Two folding rotor arms, left and right, hinge between a pair of these plates. An aircraft has two pairs, so 800 plates a year.

Origin midway between the hinges, y toward the body, whose wall is at y = 11. Hinge pins, 4 mm, stand at (±57, 0). Hardened 3 mm latch pins go at (±43.2, -21.5) and must not move. Spacer blocks between the plates are tapped M3 at (±47, 5.5) and (±37.7, -9.2). A body cover is held by M2.5 screws at (±24, 5.5), which need a thread here. The outer face must stay flush at the M3 screws.

Each rotor lifts 33 N, 296 mm from its hinge, and the plates' middles are 21.7 mm apart. The open arms point 35° away from the body. Motor torque and tilt add 1.1 N m about the hinge, held by the latch pin.

The lift gives 33 x 296 / 21.7 = 450 N in each plate at each hinge. I run the plate right across, about 134 mm, so that the sideways parts, 450 cos 35° = 370 N, meet and cancel in it.

The middle strip is 13 mm wide and 2.5 mm thick. At the M2.5 thread, with the pull 4.5 mm off the strip's middle, it bears about 38 MPa. The latch pin takes 1.1 / 0.0255 = 43 N.

Stress alone would allow a softer alloy. I choose 7075-T6 for its hardness, because the hinge pin turns in or bears on these bores and the latch pin is pressed in; wear at either would let the arm's angle drift.

The outline is cut by laser. All holes are then finished in one jig, which keeps hinge and latch pins in place to each other. The M3 holes are countersunk 1.7 mm deep, so the heads lie flush.

The model, in CadQuery:

```python
"""Yoke plate. One above and one below each pair of hinges."""

import math
import cadquery as cq

CLEAR = {2: 2.4, 2.5: 2.9, 3: 3.4}
SINK = 2.24  # ISO 10642 head, in diameters
PRESS = 0.02  # a hole for an m6 dowel is reamed so much under size
LEAD_IN = 0.4  # chamfer at the mouth of a fit
FRAME_Y = 104
COVER_Y = FRAME_Y + 5.5
COVER_X = 24
PIVOT_X = 57
PIVOT_Y = 115
SWEEP = 35
OFFSET = 12
YOKE_T = 2.5
YOKE_BACK = PIVOT_Y - FRAME_Y
SOCKET_W = 21
SOCKET_IN = -OFFSET + SOCKET_W / 2
PIN_D = 4
CATCH = (1, -25.5)
CATCH_D = 3


def turned(point, angle):
    c, s = math.cos(math.radians(angle)), math.sin(math.radians(angle))
    return (point[0] * c - point[1] * s, point[0] * s + point[1] * c, *point[2:])


def both_sides(half):
    return [*half, *((-x, *rest) for x, *rest in reversed(half))]


def outline(corners):
    """A sketch through corners (x, y, radius)."""
    points = [(x, y) for x, y, radius in corners]
    sketch = cq.Sketch().polygon([*points, points[0]])
    for x, y, radius in corners:
        sketch = sketch.reset().vertices(cq.selectors.NearestToPointSelector((x, y, 0))).fillet(radius)
    return sketch.reset()


def pair(x, y, pitch):
    return [(x - pitch / 2, y), (x + pitch / 2, y)]


def swept(x, y, *radius):
    """From an open arm's frame to its hinge's, which is square to the body."""
    return turned((x, y, *radius), -SWEEP)


YOKE_SCREWS = [(-10, 5.5), swept(-10.5, -18.6)]
YOKE_TAPS = pair(0, PIVOT_Y - COVER_Y, 2 * COVER_X)


def across_yoke(points):
    return [(s * (PIVOT_X + x), y) for s in (1, -1) for x, y in points]


end = [(-30, -2, 6), swept(-13, -24, 4), swept(-3.5, -29.5, 3), swept(4, -29.5, 3), swept(14, -21.5, 3), swept(14, SOCKET_IN, 4), (4, YOKE_BACK, 2)]

# pin holes, with a lead-in at both mouths
plate = (
    cq.Workplane("XY")
    .placeSketch(outline(both_sides([(PIVOT_X + x, *rest) for x, *rest in end])))
    .extrude(YOKE_T)
    .faces(">Z")
    .workplane(origin=(0, 0, YOKE_T))
    .pushPoints(across_yoke([(0, 0)]))
    .hole(PIN_D)
    .edges("%CIRCLE")
    .filter(lambda e: e.IsClosed())
    .chamfer(LEAD_IN / 2)
)

# catch, taps and countersunk screws
plate = (
    plate.faces(">Z")
    .workplane(origin=(0, 0, YOKE_T))
    .pushPoints(across_yoke([swept(*CATCH)]))
    .hole(CATCH_D - PRESS)
    .pushPoints(YOKE_TAPS)
    .hole(2.5)
    .pushPoints(across_yoke(YOKE_SCREWS))
    .cskHole(CLEAR[3], SINK * 3, 90)
)

result = plate
```
